This bulkhead carries both hip roll drives of a 26 kg legged robot. Origin midway between the roll axes, y across, z up, in mm.

Ahead of it, at y = ±90, sit the drives: Ø111.9 faces, each held by eight M4 on Ø104 and one 4 mm dowel, 120 N m at peak. Their outputs, within Ø76, turn toward the rear; the bearing's outer ring must be clamped from Ø81 outward. Behind, at y = 0, stands an 8 thick spine with M4 threads at z = -40, 8, 66 and 76 and dowels at -26 and 42; the upper two screws also hold a crash frame in front. A top plate lies on z = 83 (M4 at y = ±12, ±52). Keel, feet and shell meet z = -61 (±18, ±119, ±131, ±146), and the shell also the sides at y = ±154, z = 40. Two brake resistors, 29 x 49, 1,250 J each per pulse, need a heat sink. 400 a year.

Nearly every neighbour screws into an edge or a face, so a solid plate suits: 6061-T6, milled, 8 mm thick. M4 threads in the edges then keep 2 mm of metal on either side.

Each drive centres in a Ø112 recess, 2 mm deep. The 6 mm lip behind it is bored Ø81, lets the output through and clamps the bearing's ring. At 120 N m each screw carries 120 / 0.052 / 8 = 288 N across.

Four pockets, milled from the front down to a 2 mm skin, take weight out where nothing is fastened: two beside the spine and two above the drives.

The resistors sit side by side at y = ±20, z = 42, on full thickness. The plate weighs about 0.59 kg, so 2,500 J warm it by 2,500 / (590 x 0.9) = 5 K.

The edges are broken by 0.3 mm, and the edge threads are tapped in a jig.

The part in build123d (millimetres):

```python
"""Front bulkhead. Carries both roll drives, and takes the brake resistors' heat.

Here x runs across the robot (the brief's y), y up (the brief's z), and z forward from 0 on the rear face, where the spine stands."""

import math
from build123d import *

ROLL_Y = 90
SNUG = 0.02
LEAD = 0.4
PITCHES = {2: 0.4, 2.5: 0.45, 3: 0.5, 4: 0.7, 5: 0.8, 8: 1.25}
CLEAR = {2.5: 2.9, 3: 3.4, 4: 4.5, 5: 5.5, 8: 9}
DOWEL_D = 4
DOWEL_FREE = 4.05
EDGE_BREAK = 0.3  # chamfer round both faces; the plate is too long to be deburred in a tumbler


def circle_of(count, diameter, start=0.0):
    """Points evenly spaced on a circle."""
    return [polar(diameter / 2, start + 360 * k / count) for k in range(count)]


def polar(radius, angle, centre=(0, 0)):
    return centre[0] + radius * math.cos(math.radians(angle)), centre[1] + radius * math.sin(math.radians(angle))


DRIVE_D = 112
MOUNT_PCD = 104
MOUNT_LIP_D = 81
MOUNT_RECESS = 2
MOUNT_HOLES = circle_of(8, MOUNT_PCD, 22.5)
ROLL_CLOCK = {-1: -90, 1: 135}
BELLY = -61
BULKHEAD_T = 8
BULKHEAD_HALF = 154
PLATE_Z = 83
ROLL_AXES = [(-ROLL_Y, 0), (ROLL_Y, 0)]
ROLL_MOUNT_HOLES = [(axis + x, y) for axis, _ in ROLL_AXES for x, y in MOUNT_HOLES]
ROLL_DOWELS = [polar(MOUNT_PCD / 2, 90 - ROLL_CLOCK[side], (side * ROLL_Y, 0)) for side in (-1, 1)]
SHELL_SCREW_Z = 40
SHELL_SCREW_Y = 146
SPINE_SCREWS = [(0, -40), (0, 8)]
LUG_SCREWS = [(0, 66), (0, 76)]
SPINE_DOWELS = [(0, -26), (0, 42)]
RESISTORS = [(-20, 42), (20, 42)]
RESISTOR_HOLES = [(-10.7, -19.85), (10.7, 19.85)]
RESISTOR_THREADS = [(y + a, z + b) for y, z in RESISTORS for a, b in RESISTOR_HOLES]
FRONT_POCKETS = [(20, 56, 18, -19), (72, 16, 96, 68)]  # length, width and centre, on each side
PLATE_SCREWS, KEEL_SCREWS, FOOT_SCREWS, EDGE_THREAD = (-52, -12, 12, 52), (-18, 18), (119, 131), 10
POCKET_SKIN = 2
EDGES = Plane(origin=(0, 0, 0), x_dir=(1, 0, 0), z_dir=(0, 1, 0))  # the plane of the holes in a bulkhead's upper and lower edge
EDGE_THREADS = [  # plane, places, mouth and direction
    (EDGES, [(y, -BULKHEAD_T / 2) for y in PLATE_SCREWS], PLATE_Z, -1),
    (EDGES, [(y, -BULKHEAD_T / 2) for y in (*KEEL_SCREWS, *[side * y for side in (-1, 1) for y in (*FOOT_SCREWS, SHELL_SCREW_Y)])], BELLY, 1),
    *[(Plane.YZ, [(SHELL_SCREW_Z, BULKHEAD_T / 2)], side * BULKHEAD_HALF, -side) for side in (-1, 1)]]


def rounded(corners, z=0.0, plane=Plane.XY):
    """A sketch from corners (x, y) or (x, y, radius)."""
    ends = []
    for before, corner, after in zip([corners[-1], *corners], corners, [*corners[1:], corners[0]]):
        here, radius = Vector(*corner[:2], z), corner[2] if len(corner) > 2 else 0
        back, on = ((Vector(*other[:2], z) - here).normalized() for other in (before, after))
        half = math.radians(back.get_angle(on)) / 2
        leg, rise = radius / math.tan(half), radius / math.sin(half) - radius
        ends.append((here + back * leg, here + (back + on).normalized() * rise if radius else None, here + on * leg))
    edges = []
    for (start, middle, end), following in zip(ends, [*ends[1:], ends[0]]):
        edges += [Edge.make_three_point_arc(start, middle, end)] if middle else []
        edges.append(Edge.make_line(end, following[0]))
    face = Face(Wire(edges))
    return plane * (face if face.normal_at().Z > 0 else -face)


def prism(corners, z0, z1, mode=Mode.ADD, plane=Plane.XY):
    """Extrudes an outline from one height to another."""
    extrude(rounded(corners, z0, plane), z1 - z0, dir=plane.z_dir, mode=mode)


def box_outline(length, width, radius=0.0, centre=(0, 0)):
    return [(centre[0] + a * length / 2, centre[1] + b * width / 2, radius) for a, b in ((1, -1), (1, 1), (-1, 1), (-1, -1))]


def bosses(places, diameter, z0, z1, plane=Plane.XY, mode=Mode.ADD):
    """Round bosses between two heights."""
    with Locations(*[plane.location * Pos(x, y, (z0 + z1) / 2) for x, y in places]):
        Cylinder(diameter / 2, abs(z1 - z0), mode=mode)


def holes(places, diameter, z0, z1, plane=Plane.XY):
    bosses(places, diameter, z0, z1, plane, Mode.SUBTRACT)


def blind_threads(places, size, mouth, depth, plane=Plane.XY):
    """Tapped holes that go by depth (up or down) from the mouth; the tap drill goes three pitches further."""
    holes(places, size, mouth, mouth + depth, plane)
    holes(places, size - PITCHES[size], mouth, mouth + depth + math.copysign(3 * PITCHES[size], depth), plane)


def lead_ins(places, diameter, mouth, way, size=LEAD, plane=Plane.XY):
    """Chamfers or countersinks at the mouths of holes that open upward (way 1) or downward (-1)."""
    with Locations(*[plane.location * Pos(x, y, mouth - way * size / 2) for x, y in places]):
        Cone(*(diameter / 2, diameter / 2 + size)[::way], size, mode=Mode.SUBTRACT)


def sink(size):
    """How deep the countersink for an ISO 10642 screw is."""
    return (2.24 * size - CLEAR[size]) / 2


def countersunk(places, size, mouth, way, depth, plane=Plane.XY):
    """Holes for ISO 10642 screws."""
    holes(places, CLEAR[size], mouth, mouth - way * depth, plane)
    lead_ins(places, CLEAR[size], mouth, way, sink(size), plane)


def bulkhead_blank(pockets):
    half = [(BULKHEAD_HALF, BELLY, 3), (BULKHEAD_HALF, 62, 6), (134, PLATE_Z, 6)]
    with BuildPart() as blank:
        prism([*half, *[(-x, y, radius) for x, y, radius in reversed(half)]], 0, BULKHEAD_T)
        chamfer(blank.faces().filter_by(Axis.Z).edges(), EDGE_BREAK)
        for length, width, x, y in pockets:
            for side in (-1, 1):
                prism(box_outline(length, width, 6.5, (side * x, y)), POCKET_SKIN, BULKHEAD_T, Mode.SUBTRACT)
        countersunk(SPINE_SCREWS, 4, BULKHEAD_T, 1, BULKHEAD_T)
        holes(LUG_SCREWS, CLEAR[4], 0, BULKHEAD_T)
        holes(SPINE_DOWELS, DOWEL_D + SNUG, 0, BULKHEAD_T)
        for plane, places, mouth, way in EDGE_THREADS:
            blind_threads(places, 4, mouth, way * EDGE_THREAD, plane)
    return blank.part


with BuildPart() as bulkhead:
    add(bulkhead_blank(FRONT_POCKETS))
    holes(ROLL_AXES, DRIVE_D, BULKHEAD_T - MOUNT_RECESS, BULKHEAD_T)
    lead_ins(ROLL_AXES, DRIVE_D, BULKHEAD_T, 1)
    holes(ROLL_AXES, MOUNT_LIP_D, 0, BULKHEAD_T)
    holes(ROLL_MOUNT_HOLES, CLEAR[4], 0, BULKHEAD_T)
    holes(ROLL_DOWELS, DOWEL_FREE, 0, BULKHEAD_T)
    holes(RESISTOR_THREADS, 3, 0, BULKHEAD_T)

result = bulkhead.part
```
